- Carries a satellite receiver above a quadcopter's flight board and screens its antenna from the chips below.
- Datum: the craft's vertical axis. Four M3 posts, 6 mm across flats, stand on a 45 mm square; M3 nuts, 5.5 mm across flats, go on the other side.
- The receiver is 35 mm square, weighs 17 g and is centred. It is taped on by four 12 mm pads at 18 mm centres.
- Propeller blades sweep to within 37 mm of the axis, at a greater height. This part should stay inside that radius.
- Light vibration; dry air.
- 3,000 a year.

The part needs a flat face for tape, four holes and a sheet of metal under the antenna. A piece of circuit board has all three: FR4, 1.6 mm thick, with copper left on as a ground plane. It is drilled and routed, with no tool to pay for.

It is 53 mm square with 3.2 mm holes on the 45 mm pattern. The corners have a 4 mm radius about the hole centres. That leaves 2.4 mm of laminate round each hole, seats the whole nut, and brings the corners to 35.8 mm from the axis, inside the blades' sweep. The receiver and its pads lie well within the plate, clear of the nuts.

The part in build123d (millimetres):

```python
"""Satellite plate. Carries the satellite receiver clear of the flight board's chips; its copper screens the antenna from them."""

from build123d import *

STACK_PITCH = 45  # standard 45 x 45 flight board pattern, M3
M3_HOLE = 3.2
PLATE_W, PLATE_T = 53, 1.6


def plate_outline():
    with BuildSketch() as outline:
        RectangleRounded(PLATE_W, PLATE_W, (PLATE_W - STACK_PITCH) / 2)
        with GridLocations(STACK_PITCH, STACK_PITCH, 2, 2):
            Circle(M3_HOLE / 2, mode=Mode.SUBTRACT)
    return outline.sketch


outline = plate_outline()
with BuildPart() as plate:
    extrude(outline, PLATE_T)

result = plate.part
```
